Design the sun gear on the motor shaft of a miniature planetary gearhead, three per prosthetic hand, 30 a year.

Measured forward from the shaft's front face:
- Planets: three, of 26 teeth, module 0.3, 20° pressure angle, profile shift -0.4. Their axes are 5.4 mm from the sun's, and they run from 0.8 to 4.8 mm. Round them is a fixed ring of 62 teeth.
- Carrier: a flat face at 4.9 mm, turning at another speed.
- Motor shaft: hollow, 5 mm outside at this end, where a ball bearing sits. Its bore is 2.3 mm for the first 5 mm, then 2.2 mm to a depth of 10.5 mm. Behind that it is open to an optical encoder, which no grease may reach. The bearing's seat must not swell.

Peak torque is 0.13 Nm, both ways, at up to 3,000 rpm. The motor is lowered blind onto the planets.

Ring and planets leave 62 - 2 x 26 = 10 teeth for the sun. So few would be deeply undercut, so the profile is shifted by +0.4, which also matches the planets. The tip diameter becomes 3.84 mm.

Gear and shank are one piece of 42CrMo4, turned, hobbed, hardened and ground. The shank, at 2.22 mm, is thinner than the 2.49 mm tooth root, so the hob can run out over it.

The teeth are 4.7 mm long and stop 0.2 mm short of the carrier. Their front edge has a 0.4 mm chamfer, so they find the planets when the motor goes on.

The shank is 9.5 mm long. It passes freely through the wide part of the bore, under the bearing, and grips with 0.02 mm of interference only in the last 4.5 mm. The bearing's seat stays true, and the solid shank plugs the shaft against grease. At 0.13 Nm its shear stress is about 60 MPa.

The model, in build123d:

```python
"""Sun gear."""

import math
from build123d import *

PRESS = 0.02
EDGE = 0.2
MODULE = 0.3
SUN_TEETH = 10
SHIFT = 0.4
PRESSURE_ANGLE, BACKLASH = 20, 0.02
SUN_D = MODULE * (SUN_TEETH + 2 + 2 * SHIFT)
SUN_W = 4.7
SUN_SHANK_D = 2.2
SUN_SHANK_L = 9.5


def polar(r, angle):
    return r * math.cos(math.radians(angle)), r * math.sin(math.radians(angle))


def broken(points):
    """Corners (a, b) of an outline; a third number chamfers that corner."""
    out = []
    for k, p in enumerate(points):
        if len(p) == 2:
            out.append(p)
            continue
        for q in (points[k - 1], points[(k + 1) % len(points)]):
            share = p[2] / math.dist(p[:2], q[:2])
            out.append((p[0] + (q[0] - p[0]) * share, p[1] + (q[1] - p[1]) * share))
    return out


def half_section(points):
    """The sketch of a turned piece, from corners (diameter, z, chamfer)."""
    with BuildSketch(Plane.XZ) as sketch:
        Polygon(*broken([(p[0] / 2, *p[1:]) for p in points]), align=None)
    return sketch.sketch


def half_tooth(module, teeth, shift, backlash, r):
    """Half the angle, in radians, that an involute tooth fills at radius r."""
    alpha, pitch_r = math.radians(PRESSURE_ANGLE), module * teeth / 2
    roll = math.acos(min(1, pitch_r * math.cos(alpha) / r))
    return (module * (math.pi / 2 + 2 * shift * math.tan(alpha)) - backlash) / (2 * pitch_r) + math.tan(alpha) - alpha - math.tan(roll) + roll


def spur_flanks(teeth, shift, backlash, inner_r, outer_r):
    """Three points of each flank, in order round a spur gear with a tooth on +x."""
    radii = (inner_r, (inner_r + outer_r) / 2, outer_r)
    return [[polar(r, 360 * k / teeth + side * math.degrees(half_tooth(MODULE, teeth, shift, backlash, r))) for r in radii[::-side]]
            for k in range(teeth) for side in (-1, 1)]


def spur_outline(flanks):
    with BuildSketch() as sketch:
        with BuildLine():
            for flank, following in zip(flanks, flanks[1:] + flanks[:1]):
                ThreePointArc(*flank)
                Line(flank[-1], following[0])
        make_face()
    return sketch.sketch


SUN = [(0, SUN_W), (SUN_D, SUN_W, 2 * EDGE), (SUN_D, 0), (SUN_SHANK_D + PRESS, 0), (SUN_SHANK_D + PRESS, -SUN_SHANK_L, EDGE), (0, -SUN_SHANK_L)]
SUN_FLANKS = spur_flanks(SUN_TEETH, SHIFT, BACKLASH, SUN_D / 2 - 2.25 * MODULE, SUN_D / 2)

with BuildPart() as sun:
    revolve(half_section(SUN), Axis.Z)
    with BuildSketch():
        Circle(SUN_D)
        add(spur_outline(SUN_FLANKS), mode=Mode.SUBTRACT)
    extrude(amount=SUN_W, mode=Mode.SUBTRACT)

result = sun.part
```
